This pulley drives a combat robot's rotor by a 6 mm wide HTD 3M belt. All distances run from the motor's mounting face.

- Motor shaft: 5 mm, standing out 19 mm, with a flat 0.5 mm deep on its last 10 mm.
- A 3 mm bracket lies on the mounting face; belt centre at 7.8 mm; a wall stands at 22 mm.
- The driven drum carries the belt at a pitch diameter of 33.4 mm. The rotor must turn at 0.8 times motor speed.
- The drum slips at about 0.6 N m, which is 0.48 N m here.
- Up to 28,600 rpm.
- The belt is already looped over drum and bare shaft when the pulley goes on, and is too short to climb over a flange.
- Two a year.

Speed ratio first: the drum's 33.4 mm is 35 belt pitches, and 0.8 × 35 gives 28 teeth. The toothed part is 25.98 mm in diameter and 8 mm wide, for a 6 mm belt.

Assembly settles the flange. There is only one, 30 mm across and 1 mm thick, on the side away from the motor. The open end slides into the waiting belt.

I turn the pulley from aluminium 7075-T6, light on a fast motor shaft, with rim and bore cut in one chucking so that they run true. The 28 grooves are then milled.

A 13 mm boss brings the length to 15 mm. Its M3 set screw stands 12 mm from the open end, over the shaft's flat. At 0.48 N m and a 2 mm radius it sees 240 N. The open end has a recess 19 mm across and 5 mm deep, which leaves 10 mm of bore on the shaft.

The part in CadQuery (millimetres):

```python
"""Motor pulley. Origin: the middle of its open end, 3.8 mm from the motor's mounting face; z runs away from the motor."""

from math import pi
import cadquery as cq

BELT_PITCH = 3
CORD_OFFSET = 0.38
GROOVE_W, GROOVE_DEPTH, TOOTH_W = 2, 1.3, 8  # HTD 3M
PULLEY_TEETH = 28
PULLEY_FLANGE_D = 30
PULLEY_FLANGE_T = 1
PULLEY_BOSS_D = 13
PULLEY_L = 15
PULLEY_RECESS_D, PULLEY_RECESS = 19, 5
MOTOR_SHAFT_D = 5
PULLEY_SCREW = PULLEY_L - 3
LEAD_IN = 0.3


def pulley_d(teeth):
    return round(teeth * BELT_PITCH / pi - 2 * CORD_OFFSET, 2)


def rims(part, d):
    """The part's circular edges of diameter d."""
    return part.edges("%CIRCLE").filter(lambda e: abs(2 * e.radius() - d) < 1e-4)


def belt_grooves(teeth):
    """The round-bottomed grooves of an HTD 3M pulley."""
    return (
        cq.Workplane("XY")
        .polarArray(pulley_d(teeth) / 2 - GROOVE_DEPTH + GROOVE_W, 0, 360, teeth)
        .slot2D(2 * GROOVE_W, GROOVE_W)
        .extrude(TOOTH_W)
    )


flange = cq.Workplane("XY").workplane(offset=TOOTH_W).circle(PULLEY_FLANGE_D / 2).extrude(PULLEY_FLANGE_T)
boss = cq.Workplane("XY").circle(PULLEY_BOSS_D / 2).extrude(PULLEY_L)
recess = cq.Workplane("XY").circle(PULLEY_RECESS_D / 2).extrude(PULLEY_RECESS)
screw_hole = cq.Workplane("XZ", origin=(0, 0, PULLEY_SCREW)).circle(1.5).extrude(PULLEY_BOSS_D / 2)

pulley = (
    cq.Workplane("XY")
    .circle(pulley_d(PULLEY_TEETH) / 2)
    .extrude(TOOTH_W)
    .cut(belt_grooves(PULLEY_TEETH))
    .union(flange)
    .union(boss)
    .cut(recess)
    .faces(">Z")
    .workplane(origin=(0, 0, PULLEY_L))
    .hole(MOTOR_SHAFT_D)
)
pulley = rims(pulley, MOTOR_SHAFT_D).chamfer(LEAD_IN)

result = pulley.cut(screw_hole)
```
